- Middle of a 0.5 kW servo motor's housing: it holds the stator, sheds its heat and joins two end brackets. 20,000 a year.
- Datum: front end, z to the rear, x toward the connectors.
- The brackets seat at z = 0 and 61. Each has a 122 h6 spigot, 5 mm long.
- Steel stator, 120 mm (+0.085/−0.025), 25 mm long, front face at z = 14. It must not slip at 7.16 N m or come loose below about 120 °C.
- Four M5 bolts run right through on a 134 mm circle, at 30° and every 90°.
- M8 bolts with 15 mm washers sit on the diagonals of a 145 mm circle, with their seats 5 mm ahead of the frame, and are reached from behind.
- The outline stays within the 130 mm square flange.
- On the face at x = 65: four M3 screws on a 31.8 mm square about z = 35.5, a 14 mm grommet at z = 47.5, an M4 earth screw at z = 11. The M3 screws hold a connector box over the other two; its gasket needs a flat face 45 mm wide, from z = 2.5 to 58.
- Sealed to IP65.

Everything that runs the full length can come from the section, so this is a 6063-T6 extrusion, sawn a little long and faced to 61 mm, as the brackets seat on its ends. The die gives the 130 mm square, hollow corners of 13 mm radius for the M8 heads, shallow grooves, and eight 6 mm holes, four of which take the bolts without drilling.

The bore is extruded at 118.5 mm and turned to 119.82 from the rear as far as z = 14. That leaves a 0.66 mm shoulder for the stator and a shrink fit of 0.18 mm. At its smallest, 0.14 mm, the fit lasts to about 120 °C, as aluminium outgrows steel by some 0.0014 mm a degree here. Both ends are bored to 122 mm, 5.5 deep, for the spigots. The fit spreads them, so they are finished with the stator in place.

At the M3 screws the wall is 7.2 mm thick. The blind holes stop 1.1 mm short of the bore, so they cannot leak.

The part in FreeCAD (millimetres):

```python
"""Frame. Its front end is z = 0; names that end in _AT count from the motor's mounting face, 16 mm ahead of that."""

import math

import FreeCAD as App
import Part
from FreeCAD import Vector

LEAD_IN = 0.5
EDGE_BREAK = 0.3  # on cut edges that a hand meets
DRILL_POINT = 140
PITCH = {2: 0.4, 2.5: 0.45, 3: 0.5, 4: 0.7, 5: 0.8, 8: 1.25}
SIDE = 130
NOTCH, NOTCH_R, LUG_R = 42, 13, 1.5  # the hollow corners that clear the mounting bolts
SKIRT = 15
SEAM = 1
TIE_CIRCLE = 134
TIE_ANGLE = 30
REGISTER_D, REGISTER_DEPTH = 122, 5.5  # the stator's shrink fit widens the frame, so both registers are finished after it, true to the stator's bore
FRAME_AT, FRAME_L = SKIRT + SEAM, 61
TOP_GROOVES, TOP_GROOVE_W = (21, 27), 2.5
SIDE_GROOVES, SIDE_GROOVE_W = (24.5, 30.5, 36.5), 2
GROOVE_DEPTH, GROOVE_R = 2, 0.4
FRAME_BORE, SHRINK = 118.5, 0.18  # as extruded; the stator's shrink fit, which is made at 160 C and grips up to 120 C at least
FRAME_HOLE_D = 6  # as extruded
LEAD_HOLE_D, LEAD_HOLE_AT, EARTH_AT, EARTH_M = 14, 63.5, 27, 4
STATOR_D = 120
STATOR_SEAT_D = STATOR_D - SHRINK
STACK_AT = 30
POWER_SHELL = dict(flange=41.3, holes=31.8, thread=34.9, body=31.5, rings=((0, "H"), (9.5, "BCDEFGA")), pin=2.4)  # size 22
SHELL_M = 3
POWER_AT = 51.5
FRAME_THREAD = (4.8, 5.6)


def polar(r, angle):
    return r * math.cos(math.radians(angle)), r * math.sin(math.radians(angle))


def ring(diameter, count, first=0):
    """Points evenly spaced on a circle."""
    return [polar(diameter / 2, first + 360 * k / count) for k in range(count)]


def square(side):
    """The four corners of a square about the origin."""
    return [(a * side / 2, b * side / 2) for a, b in ((1, 1), (-1, 1), (-1, -1), (1, -1))]


def outline(corners):
    """A closed face through right-angled corners (x, y, radius)."""
    points = [Vector(x, y, 0) for x, y, _ in corners]
    arcs = []
    for k, (_, _, radius) in enumerate(corners):
        point = points[k]
        back = (points[k - 1] - point).normalize()
        ahead = (points[(k + 1) % len(points)] - point).normalize()
        middle = point + (back + ahead) * (radius * (1 - math.sqrt(0.5)))
        arcs.append((point + back * radius, middle, point + ahead * radius))
    edges = []
    for k, arc in enumerate(arcs):
        edges.append(Part.LineSegment(arcs[k - 1][2], arc[0]).toShape())
        edges.append(Part.Arc(*arc).toShape())
    return Part.Face(Part.Wire(edges))


def section(corners):
    """A half section (radius, z), revolved about z."""
    points = [Vector(r, 0, z) for r, z in corners]
    face = Part.Face(Part.makePolygon(points + points[:1]))
    return face.revolve(Vector(0, 0, 0), Vector(0, 0, 1), 360)


def blind_thread(d, thread, drilled):
    """The room of a tapped hole that goes down from z = 0 and ends in the drill's point."""
    core = (d - PITCH[d]) / 2
    return section([(0, 0), (d / 2, 0), (d / 2, -thread), (core, -thread), (core, -drilled),
                    (0, -drilled - core / math.tan(math.radians(DRILL_POINT / 2)))])


def hole(d, depth):
    """The room of a plain hole that goes down from z = 0."""
    return Part.makeCylinder(d / 2, depth, Vector(0, 0, -depth))


TIE_HOLES = ring(TIE_CIRCLE, 4, TIE_ANGLE)
FRAME_HOLES = TIE_HOLES + ring(TIE_CIRCLE, 4, 90 - TIE_ANGLE)


def housing_corners(grooved=False):
    """The square with hollow corners, with or without the grooves in its sides."""
    half, corners = SIDE / 2, []
    for quarter in range(4):
        centres, width = (TOP_GROOVES, TOP_GROOVE_W) if quarter % 2 else (SIDE_GROOVES, SIDE_GROOVE_W)
        side = [(half, -NOTCH, LUG_R)]
        for centre in sorted([*centres, *(-c for c in centres)]) if grooved else ():
            a, b, floor = centre - width / 2, centre + width / 2, half - GROOVE_DEPTH
            side += [(half, a, GROOVE_R), (floor, a, GROOVE_R), (floor, b, GROOVE_R), (half, b, GROOVE_R)]
        side += [(half, NOTCH, LUG_R), (NOTCH, NOTCH, NOTCH_R)]
        for _ in range(quarter):
            side = [(-y, x, r) for x, y, r in side]
        corners += side
    return corners


def pad_place(at, across=0, out=SIDE / 2):
    """A place on the connectors' side: z points away from the motor, x to its rear."""
    return App.Placement(Vector(out, across, at), App.Rotation(Vector(1, 0, 1), 180))


STATOR_SHOULDER = STACK_AT - FRAME_AT
FRAME_FRONT_BORE = [(REGISTER_D / 2 + LEAD_IN, 0), (REGISTER_D / 2, 2 * LEAD_IN), (REGISTER_D / 2, REGISTER_DEPTH), (FRAME_BORE / 2, REGISTER_DEPTH)]
FRAME_REAR_BORE = [*((r, FRAME_L - z) for r, z in FRAME_FRONT_BORE[:3]), (STATOR_SEAT_D / 2 + LEAD_IN, FRAME_L - REGISTER_DEPTH),
                   (STATOR_SEAT_D / 2, FRAME_L - REGISTER_DEPTH - 2 * LEAD_IN), (STATOR_SEAT_D / 2, STATOR_SHOULDER), (FRAME_BORE / 2, STATOR_SHOULDER)]
BASE_HOLES = [(POWER_AT + along - FRAME_AT, across) for along, across in square(POWER_SHELL["holes"])]

frame = outline(housing_corners(grooved=True)).extrude(Vector(0, 0, FRAME_L))
end_edges = [e for e in frame.Edges if abs(e.CenterOfMass.z - FRAME_L / 2) > 1]
frame = frame.makeChamfer(EDGE_BREAK, end_edges)
frame = frame.cut([Part.makeCylinder(FRAME_HOLE_D / 2, FRAME_L, Vector(x, y, 0)) for x, y in FRAME_HOLES])
frame = frame.cut(section([(0, 0), *FRAME_FRONT_BORE, *FRAME_REAR_BORE[::-1], (0, FRAME_L)]))

thread = blind_thread(SHELL_M, *FRAME_THREAD)
frame = frame.cut([thread.transformed(pad_place(*spot).toMatrix()) for spot in BASE_HOLES])
frame = frame.cut(hole(LEAD_HOLE_D, SIDE / 4).transformed(pad_place(LEAD_HOLE_AT - FRAME_AT).toMatrix()))
frame = frame.cut(hole(EARTH_M, SIDE / 4).transformed(pad_place(EARTH_AT - FRAME_AT).toMatrix()))

result = frame
Part.show(result)
```
